Two angular contact bearings carry the front of a milling spindle. A fixed ring is needed between their outer rings, to hold them apart and to pass oil mist to both. Measure from its mid-plane.

- Slide into the housing's 80 mm bore.
- Support the bearing faces 4 mm to each side, which are flat from 68.5 to 78 mm diameter. The housing's cover squeezes the stack by 0.02 mm.
- Match the 8 mm spacer between the inner rings; a preload of about 200 N depends on equal lengths. That spacer is 56 mm across and turns at 10,000 rpm.
- Take mist at 1 bar from a 3.3 mm hole in the housing bore, on the mid-plane. Nothing fixes the ring's angle to this hole.
- Aim the mist under each bearing's cage: between 59.8 and 62.9 mm diameter, 5 mm from the mid-plane.
- Yearly need: 300.

Equal spacer lengths keep the preload, so this ring is ground to 8 mm together with its inner partner. It is turned from 100Cr6 and hardened, so that its faces hold that length under the clamp.

The outside is 79.9 mm, a sliding fit in the housing. The 72 mm bore leaves a 3.95 mm wall, which stands on the flat of both bearing faces and stays 8 mm clear of the turning spacer.

A groove 3 mm wide runs all round the outside. Mist reaches every jet through it, whichever way the ring is turned.

Four 1 mm jets start at the groove's 78 mm root, 90° apart and aimed at the two bearings in turn. They lean 30° from the radius. At the cage's edge each has come in to 39 − 5 / tan 30° = 30.3 mm radius, or 60.7 mm diameter, which is inside the gap under the cage. They are drilled before hardening.

The model, in build123d:

```python
"""Outer spacer; z = 0 is one end face, so the brief's mid-plane lies at z = 4."""

from collections import namedtuple
from math import radians, tan
from build123d import *

Groove = namedtuple("Groove", "mouth root z width")
Holes = namedtuple("Holes", "places d depth thread thread_depth sink point", defaults=(0, 0, 0, 118))
Bearing = namedtuple("Bearing", "d width edge ball balls jet_angle")
EDGE = 0.5


def spaced(count, start=0):
    return [start + 360 * i / count for i in range(count)]


def on_rim(d, z, angles, rise=0):
    """Places on a diameter; a hole from there climbs toward the axis by `rise` degrees."""
    return [Rot(Z=a) * Pos(d / 2, 0, z) * Rot(Y=90 + rise) for a in angles]


FRONT_BEARING = Bearing(80, 16, 1, 8.7, 19, 30)
SPACER_W = 8
OUTER_SPACER_WALL, MIST_GROOVE_W, MIST_GROOVE_DEPTH, JET_D = 4, 3, 1, 1


def sleeve(d, z0, z1, edge=EDGE):
    return [(d, z0, edge), (d, z1, edge)]


def oil_spacer(bearing):
    """Outline, mist groove and jets of an outer spacer; two jets aim under the cage of each bearing."""
    d, root = bearing.d - 0.1, bearing.d - 2 * MIST_GROOVE_DEPTH
    outline = sleeve(d, 0, SPACER_W), sleeve(bearing.d - 2 * OUTER_SPACER_WALL, 0, SPACER_W, 0.2)
    jets = [p for way in (1, -1) for p in on_rim(root, SPACER_W / 2, spaced(2, 45 * way), way * bearing.jet_angle)]
    return outline, Groove(d, root, (SPACER_W - MIST_GROOVE_W) / 2, MIST_GROOVE_W), Holes(jets, JET_D, 5)


def half_section(outside, inside):
    corners = [*outside, *reversed(inside)]
    with BuildSketch(Plane.XZ) as sketch:
        Polygon(*[(d / 2, z) for d, z, *_ in corners], align=None)
        for d, z, *edge in corners:
            if edge:
                chamfer(sketch.vertices().sort_by_distance((d / 2, z))[0], edge[0])
    return sketch.sketch


def solid_section(*outside):
    return half_section(outside, [(0, z) for d, z, *_ in (outside[0], outside[-1]) if d])


def cut_grooves(*grooves):
    for mouth, root, z, width in grooves:
        low, high = sorted((mouth, root))
        revolve(half_section([(high, z), (high, z + width)], [(low, z), (low, z + width)]), Axis.Z, mode=Mode.SUBTRACT)


def point_length(holes):
    return holes.d / 2 * tan(radians(90 - holes.point / 2))


def cut_holes(*patterns):
    for holes in patterns:
        mouth = holes.thread or holes.d
        outline = [(0, -holes.depth - point_length(holes)), (holes.d, -holes.depth)]
        if holes.thread:
            outline += [(holes.d, -holes.thread_depth), (mouth, -holes.thread_depth)]
        if holes.sink:
            outline += [(mouth, (mouth - holes.sink) / 2)]
        drill = revolve(solid_section(*outline, (holes.sink or mouth, 0), (holes.sink or mouth, 1)), Axis.Z, mode=Mode.PRIVATE)
        with Locations(*holes.places):
            add(drill, mode=Mode.SUBTRACT)


bearing = FRONT_BEARING

outline, groove, jets = oil_spacer(bearing)
with BuildPart() as spacer:
    revolve(half_section(*outline), Axis.Z)
    cut_grooves(groove)
    cut_holes(jets)

result = spacer.part
```
